- Lower half of the clamp at each end of a graphite heater plate, in vacuum.
- Datum: the plate's centre, this part's top face at z 0; x outward, y across.
- On top lies a 0.5 mm steel leaf, 25 mm wide from x 15 to x 20, then 9 mm wide going outward. The plate, 25 mm wide, lies on the leaf.
- Upper jaw: takes M3 screws at x 18.5, y ±15.5, which reach 4 mm below z 0.
- Two ceramic rods, 3 x 38 mm, run along x at y ±8, z -2.5, centred on x 0. They join both clamps while the heater is being fitted, and must slide as it grows.
- Clamping force: about 400 N, spread over y ±10.
- Room: the plate's slots reach x 14.6, the leaf turns up at x 26, and an earthed shield lies at z -8.5.
- Usually near 500 °C, close to 800 °C at full voltage. Ethanol, argon.
- 60 a year.

Steel would creep at these temperatures and lose its grip, and it grows several times as much as graphite. Molybdenum keeps its strength and grows about as the plate does. The shape is a plain bar, milled from stock.

- **Section, 7 x 5 mm:** 400 N between the screws bends it with 2,100 N mm, or 72 MPa (2,100 / 29 mm³). Its underside stays 3.5 mm above the earthed shield.
- **Place, x 15 to 22:** the inner face stops just short of the plate's slots, so it doesn't bridge the current path. The outer face is 4 mm from the leaf's upright.
- **Length 40 mm:** puts the tapped M3 holes outside the 25 mm plate, with 4.5 mm from each hole's centre to the end.
- **Rod holes, 3.1 mm across and 4.25 mm deep, in the inner face:** each rod enters 4 mm, with 0.25 mm spare at its end. The rods take the handling loads off the brittle graphite, and slide freely as it heats. The holes are blind, so the rods can't slip out.

The part in FreeCAD (millimetres):

```python
"""Lower jaw. Two alumina rods slide in its inner face. They tie it to the other jaw, so that the graphite carries neither as it is fitted.
The origin is the middle of the jaw's underside, at x 18.5, z -5 from the brief's datum; the inner face looks to -x."""

import FreeCAD as App
import Part
from FreeCAD import Vector

JAW_X = 18.5
JAW_W = 7
JAW_L = 40
JAW_SCREW_Y = 15.5
LOWER_JAW_T = 5
JAW_CORNER = 1
TIE_ROD_L = 38
TIE_ROD_Y = 8
TIE_ROD_HOLE = 3.1
TIE_ROD_FLOAT = 0.25
TIE_ROD_DEPTH = TIE_ROD_L / 2 + TIE_ROD_FLOAT - JAW_X + JAW_W / 2
X = Vector(1, 0, 0)


def bored(at, way, d, depth):
    """A hole with a flat end, or one that goes through."""
    return Part.makeCylinder(d / 2, depth, at, way)


def jaw(thickness, hole):
    body = Part.makeBox(JAW_W, JAW_L, thickness, Vector(-JAW_W / 2, -JAW_L / 2, 0))
    corners = [e for e in body.Edges if e.BoundBox.ZLength > thickness / 2]
    body = body.makeFillet(JAW_CORNER, corners)
    screws = [Part.makeCylinder(hole / 2, thickness, Vector(0, y, 0)) for y in (JAW_SCREW_Y, -JAW_SCREW_Y)]
    return body.cut(screws)


rods = [bored(Vector(-JAW_W / 2, y, LOWER_JAW_T / 2), X, TIE_ROD_HOLE, TIE_ROD_DEPTH) for y in (-TIE_ROD_Y, TIE_ROD_Y)]

result = jaw(LOWER_JAW_T, 3).cut(rods)
Part.show(result)
```
